- Carries one phase from the main breaker up to the lowest main bar: 1,600 A continuous, 105 kA peak in a fault.
- Datum: y from the cabinet front, z from the floor.
- Below: a breaker terminal with a vertical side face, z 1,070 to 1,130, tapped M12 at y 390 and 430, z 1,100.
- Above: a copper angle whose face looks the opposite way, in a parallel plane 10 mm in front of the terminal's face, tapped M12 at y 433, z 1,450 and 1,490.
- Between them an insulating brace, z 1,387 to 1,407, holds the link sideways in a slot 10.2 wide, open to the front and closed at y 455.
- The next phase runs parallel at 85 mm centres.
- Room: y 350 to 465.
- Indoors, joints not opened for years.
- 200 a year.

The two joint faces look toward each other from planes 10 mm apart, so a straight bar fits between them and no bend is needed. At 2 A/mm² the current asks for 800 mm². The brace takes 10 mm of thickness, which makes the bar 80 wide, from y 370 to 450, inside the room given.

I saw it from drawn copper bar, 445 long, and drill four holes of 13.5 for M12. The bar's edges come with a 1 mm radius. It is tinned, because the joints stay closed for years.

The fault pushes the phases apart with 0.87 x 0.2 x 105² / 85 = 22.6 N/mm, across the thin way of the bar. Between the terminal's top and the brace 257 mm are free. As a simple beam that gives 22.6 x 257² / 8 / 1,333 = 140 MPa. The bolt holes lie outside this span, so the full section carries it.

The model, in OpenSCAD:

```openscad
// Incomer link L3.

$fn = 96;

BAR = 10;
MAIN_WIDTH = 80;
MAIN_Z = 1655;
MAIN_PITCH = 185;
BAR_EDGE = 1;  // the edge radius of drawn copper bar, EN 13601
PHASE_Z = [MAIN_Z + MAIN_PITCH, MAIN_Z, MAIN_Z - MAIN_PITCH];
BOLT_HOLE = 13.5;
BOLT_PAIR = 40;
LINK_BOLT_Y = 433;
RISER_Y = [390, 450];
LINK_Y = [370, RISER_Y[1]];
TERMINAL_Z = [130, 270];  // above CASSETTE_Z, the underside of the frame that holds the breaker
TERMINAL_BOLT_Y = [390, 430];
CASSETTE_Z = 830;
eps = 0.1;

// Stands edge-on; its origin is the foot of its front edge. holes: [[y, z]] of diameter d.
module upright_bar(y, z, d, holes) {
    width = y[1] - y[0];
    difference() {
        linear_extrude(z[1] - z[0])
            translate([0, width / 2])
                offset(r = BAR_EDGE) offset(delta = -BAR_EDGE)
                    square([BAR, width], center = true);
        for (p = holes)
            translate([0, p[0] - y[0], p[1] - z[0]])
                rotate([0, 90, 0])
                    cylinder(d = d, h = BAR + 2 * eps, center = true);
    }
}

function link_holes(phase) =
    [for (side = [-1, 1]) [LINK_BOLT_Y, PHASE_Z[phase] + side * BOLT_PAIR / 2]];

phase = 2;

z = CASSETTE_Z + TERMINAL_Z[1];

upright_bar(
    LINK_Y,
    [z - 35, PHASE_Z[phase] + MAIN_WIDTH / 2],
    BOLT_HOLE,
    concat(link_holes(phase), [for (y = TERMINAL_BOLT_Y) [y, z]])
);
```
